- Job: stiffen a drone's thin nylon pod and hold up its cargo floor. Three stand in each aircraft, 60 a year.
- Datum: y from the centreline, z up from the ground, in mm.
- Pod inside: side walls at y ±109, belly at z 21, lower corners R15. The wing's underside is at z 188.
- Two keels, 2.4 wide at y ±40, stand up from the belly to z 24.5.
- The cargo floor's underside lies at z 40. A box 154 wide, reaching z 184, slides lengthwise through the frame.
- Two 6.5 power leads pass at y 95, between z 102 and 125; a 2 mm signal lead passes at y -95, z 112.
- Worst load: 157 N down from the floor at 4 g, if a short parcel stands over one frame.

A box that slides through and a wing that closes the top leave room for a U. It is flat, so I cut it by laser from 3 mm plywood, which bonds well to the floor and shell and needs only varnish.

The opening is 164 mm wide, 5 mm clear of the box on each side. That leaves legs 26.8 mm wide and a cross beam 18.9 mm high. The outer edge stays 0.2 mm off the side walls for glue, and two notches clear the keels.

Each leg has three upright slots of 30 × 12 mm. The middle ones pass the leads; the others save mass, as do three 40 × 7 mm slots in the beam.

The slots and notches weaken the beam, so under 157 N it also relies on its bond to the shell's belly and walls. That is to be proved by a load test.

CAD program (CadQuery, mm):

```python
"""Pod frame. A U that the cargo box slides through. It lies flat: x across the pod, y up."""

import cadquery as cq

SIDES = (-1, 1)
BOND = 0.1  # room for glue between the frame and the pod's belly
SLIP = 0.2  # room on each side of what is bonded into a sintered or laser-cut piece
PLY = 3
WING_Z = 188
POD_HALF, POD_Z, POD_R, POD_WALL = 110, (20, 249), 16, 1
RIB_T = 2.4
RIB_DEPTH = 4.5
KEEL_Y = 40
SEAM = 0.3
FRAME_LEG = 82
FLOOR_Z = 40
DUCT_Y = 95
DUCT_Z = (67, 112, 157)

UPRIGHT = (True, False, True)  # boxes stand on their low y side


half, belly = POD_HALF - POD_WALL - SLIP, POD_Z[0] + POD_WALL + BOND
top = WING_Z - 0.5

frame = (
    cq.Workplane("XY", origin=(0, belly, 0))
    .box(2 * half, top - belly, PLY, centered=UPRIGHT)
    .edges("|Z")
    .edges("<Y")
    .fillet(POD_R - POD_WALL)
)
bay = (
    cq.Workplane("XY", origin=(0, FLOOR_Z, 0))
    .box(2 * FRAME_LEG, 300 - FLOOR_Z, PLY, centered=UPRIGHT)
    .edges("|Z")
    .edges("<Y")
    .fillet(2.5)
)
keel_notches = (
    cq.Workplane("XY")
    .pushPoints([(s * KEEL_Y, 0) for s in SIDES])
    .box(RIB_T + 2 * SEAM, POD_Z[0] + RIB_DEPTH + SEAM, PLY, centered=UPRIGHT)
)
leg_slots = (
    cq.Workplane("XY")
    .pushPoints([(s * DUCT_Y, z) for s in SIDES for z in DUCT_Z])
    .slot2D(30, 12, 90)
    .extrude(PLY, both=True)
)
floor_slots = (
    cq.Workplane("XY")
    .pushPoints([(x, POD_Z[0] + 12) for x in (-52, 0, 52)])
    .slot2D(40, 7)
    .extrude(PLY, both=True)
)

result = frame.cut(bay).cut(keel_notches).cut(leg_slots).cut(floor_slots)
```
